A camera stands on a thin stem at the front of a walking robot and pans 45 degrees each way. It needs a pivot that holds it down and takes the knocks. The quantity is one a year, for indoor use.

All heights are from the stem's foot, upward.

- The stem has a socket 3.0 mm across and 3 mm deep, then an M2 thread up to 9 mm.
- The foot rests on the flange of a plastic bush, bore 3.04 mm, which runs from 0 down to -5. The bush's outside is 4.5 mm across.
- The pivot goes in from below, where a straight screwdriver reaches it. A circuit card's edge is 6.5 mm from the axis on one side.
- The camera must turn freely, with about a quarter of a millimetre of lift.

The worst load is a 20 N knock, 18.5 mm above the foot.

The knock bends the pin with 20 x 18.5 = 370 N mm where it leaves the bush. At 2.98 mm diameter that is 370 / 2.6 = 142 MPa. An M2 thread in that place would be overloaded, so the full diameter runs 3 mm up into the stem, and the thread above only holds the two together.

- The plain length is 8.25 mm: 3 in the stem, 5 in the bush and 0.25 of float. The shoulder seats on the socket's floor, so tightening it cannot clamp the bush.
- A relief, 1.5 mm across and 1 mm long, lets the thread run out before the shoulder.
- The head is 6 mm across, enough to cover the bush's end and still 3.5 mm off the card. A slot 1 mm wide takes the screwdriver.

It is turned from 42CrMo4 that is bought tempered, so no heat treatment can distort it, and is blackened against rust.

CAD program (CadQuery, mm):

```python
"""Pivot pin. The shoulder that seats in the camera's stem lies on z = 0, the thread above it."""

import cadquery as cq

LEAD_IN = 0.3
M2 = 2
BUSH_L = 5
PIVOT_HEAD_D, PIVOT_HEAD_H, PIVOT_D, PIVOT_THREAD_L, PIVOT_SLOT, PIVOT_FLOAT = 6, 2, 2.98, 5, 1, 0.25
STEM_SEAT_L = 3
PIVOT_L = STEM_SEAT_L + BUSH_L + PIVOT_FLOAT
PIVOT_RELIEF_D = 1.5
PIVOT_RELIEF_L = 1

pin = (
    cq.Workplane("XY", origin=(0, 0, -PIVOT_L - PIVOT_HEAD_H))
    .circle(PIVOT_HEAD_D / 2)
    .extrude(PIVOT_HEAD_H)
    .faces(">Z")
    .workplane()
    .circle(PIVOT_D / 2)
    .extrude(PIVOT_L)
    .faces(">Z")
    .edges()
    .chamfer(LEAD_IN)
    .faces(">Z")
    .workplane()
    .circle(PIVOT_RELIEF_D / 2)
    .extrude(PIVOT_RELIEF_L)
    .faces(">Z")
    .workplane()
    .circle(M2 / 2)
    .extrude(PIVOT_THREAD_L - PIVOT_RELIEF_L)
    .faces(">Z")
    .edges()
    .chamfer(LEAD_IN)
    .faces("<Z")
    .workplane()
    .rect(PIVOT_HEAD_D + 1, PIVOT_SLOT)
    .cutBlind(-PIVOT_HEAD_H / 2)
)

result = pin
```
